Each of these blocks locks a sensing unit to its seat below and a cover to the unit above, both by turning. Datum is the unit's axis and its flange's underside. The flange is 8 mm thick and holds the block by two M8 × 30 screws, 184 mm out and 34 mm to each side. The block's head stands up through a window in it, 46 mm wide and from 172 to 223 mm out. Behind is a pipe of 168 mm radius, up to 4 mm out of true. Below the flange lies a stainless seat, 12 mm thick with a 205 mm bore radius, entered through a gap 64 mm wide at the bore; its 190 mm lugs stop the block's turn. On the flange turns a painted ring, 6 mm thick, of 213 mm bore radius; it comes down over each block's head by a notch 54 mm wide, out to 227 mm. Two 8 mm rubber cords, 40 and 20 mm long, must click into seat and ring. The pull is 500 N, perhaps on one block. Both parts arrive slightly off centre, in seawater. 36 a year.

Acetal slides on stainless without seizing and does not corrode. Milling from two sides suits 36 a year.

Below the flange a neck of 204 mm radius runs in the seat's bore. A hook 44 mm wide reaches out to 216 mm under it, with 1 mm of play. Above, a neck of 212 mm carries an 8 mm lip out to 222 mm. The lip starts 3 mm above the ring, which leaves room for paint. Its taper narrows the lip to 37 mm at the top, and the short cord's hole takes 6 mm out of its root. With all 500 N on one lip, bending is about 500 × 5.5/(31 × 8²/6) = 8 MPa.

Wings 90 mm long, out to 198 mm, meet the seat's lugs and hold the two screws, which have about 20 mm of thread. The back stays 5 mm off the pipe, so its raw wall does not matter. Foot and head taper at 30° to find their openings. The cords stand in 7.8 mm holes that the necks cut open by less than a cord's width, so they cannot fall out.

The part in CadQuery (millimetres):

```python
"""Bayonet block."""

from math import cos, radians, sin, sqrt, tan
import cadquery as cq


def sind(angle):
    return sin(radians(angle))


def cosd(angle):
    return cos(radians(angle))


def tand(angle):
    return tan(radians(angle))


COWL_D = 480
COWL_RING_T = 6
SEAT_T = 12
FLANGE_T = 8
SILO_D = 336
SILO_STRAY = 5  # the pipe's raw wall may lie 4 off its radius: nothing fits on it, and all keeps this far from it
PLAY = 1
BLOCK_BACK, BLOCK_WING, BLOCK_L, BLOCK_NOSE, BLOCK_DEPTH, BLOCK_SCREW = SILO_D / 2 + SILO_STRAY, 198, 90, 44, 45, (184, 34)
BLOCK_LEAD, HEAD_LEAD, LEAD_SLOPE = 15, 6, 30  # tapers all round its foot and its head
HOOK_R, SEAT_NECK_R, COWL_NECK_R, LIP_R, LIP_T = 216, 204, 212, 222, 8
LIP_Z = FLANGE_T + COWL_RING_T + 3  # four coats of paint take 1.4 of the 3
BLOCK_HEAD = LIP_Z + LIP_T
DETENT_D, DETENT_SQUEEZE = 8, 0.2  # rubber cords, captive in the blocks: the bayonets' detents
SEAT_DETENT, COWL_DETENT = (SEAT_NECK_R + 1.6, 3.5, 40), (COWL_NECK_R + 1.5, -3.5, 20)  # radius that it stands out to, angle, length


def polar(r, angle, z=0):
    return (r * cosd(angle), r * sind(angle), z)


def blind(thread, depth):
    """A blind tapped hole, down from the origin: the thread to depth, and its tap drill three pitches further."""
    r, drill_r = thread / 2, TAP_DRILL[thread] / 2
    drill_depth = depth + 3 * PITCH[thread]
    return (
        cq.Workplane("XZ")
        .polyline([
            (0, 0),
            (r, 0),
            (r, -depth),
            (drill_r, -depth),
            (drill_r, -drill_depth),
            (0, -drill_depth - drill_r / tand(59)),
        ])
        .close()
        .revolve(360, (0, 0, 0), (0, 1, 0))
    )


PITCH = {3: 0.5, 4: 0.7, 5: 0.8, 6: 1, 8: 1.25, 10: 1.5}
TAP_DRILL = {3: 2.5, 4: 3.3, 5: 4.2, 6: 5, 8: 6.8, 10: 8.5}
BLOCK_SCREWS = [(BLOCK_SCREW[0], side * BLOCK_SCREW[1]) for side in (-1, 1)]
BLOCK_GROOVES = ((COWL_NECK_R, 0, LIP_Z), (SEAT_NECK_R, -SEAT_T - PLAY, 0))  # radius, from and to
BLOCK_CORNER_R, BLOCK_THREAD = 6, 23
DETENT_HOLES = [(polar(crest - DETENT_D / 2, angle, BLOCK_HEAD), length) for crest, angle, length in (SEAT_DETENT, COWL_DETENT)]


def block_plan(nose, z=0, inset=0):
    """A block seen from above: its wings, and its nose out to that radius, all drawn in by the inset."""
    nose = nose - inset
    back, wing = BLOCK_BACK + inset, BLOCK_WING - inset
    end, side = BLOCK_L / 2 - inset, BLOCK_NOSE / 2 - inset
    corner = BLOCK_CORNER_R + inset
    tip = sqrt(nose**2 - side**2)
    mid = corner * (1 - cosd(45))
    return (
        cq.Workplane("XY", origin=(0, 0, z))
        .moveTo(back, -end)
        .lineTo(wing, -end)
        .lineTo(wing, -side - corner)
        .threePointArc((wing + mid, -side - mid), (wing + corner, -side))
        .lineTo(tip, -side)
        .threePointArc((nose, 0), (tip, side))
        .lineTo(wing + corner, side)
        .threePointArc((wing + mid, side + mid), (wing, side + corner))
        .lineTo(wing, end)
        .lineTo(back, end)
        .close()
    )


def head_plan(z=0):
    side = BLOCK_NOSE / 2
    tip = sqrt(LIP_R**2 - side**2)
    return (
        cq.Workplane("XY", origin=(0, 0, z))
        .moveTo(BLOCK_BACK, -side)
        .lineTo(tip, -side)
        .threePointArc((LIP_R, 0), (tip, side))
        .lineTo(BLOCK_BACK, side)
        .close()
    )


foot = cq.Solid.makeLoft(
    [
        block_plan(HOOK_R, BLOCK_LEAD - BLOCK_DEPTH).val(),
        block_plan(HOOK_R, -BLOCK_DEPTH, BLOCK_LEAD * tand(LEAD_SLOPE)).val(),
    ],
    True,
)
lug = (
    block_plan(HOOK_R)
    .extrude(BLOCK_LEAD - BLOCK_DEPTH)
    .union(cq.Workplane(obj=foot))
    .union(head_plan().extrude(BLOCK_HEAD - HEAD_LEAD))
    .union(head_plan(BLOCK_HEAD - HEAD_LEAD).extrude(HEAD_LEAD, taper=LEAD_SLOPE))
)
for r, low, high in BLOCK_GROOVES:
    lug = lug.cut(cq.Workplane("XY", origin=(0, 0, low)).circle(COWL_D / 2).circle(r).extrude(high - low))
for x, y in BLOCK_SCREWS:
    lug = lug.cut(blind(8, BLOCK_THREAD).translate((x, y, 0)))
for at, length in DETENT_HOLES:  # the grooves open them by less than the cord's width
    lug = lug.cut(cq.Workplane("XY", origin=at).circle((DETENT_D - DETENT_SQUEEZE) / 2).extrude(-length))

result = lug
```
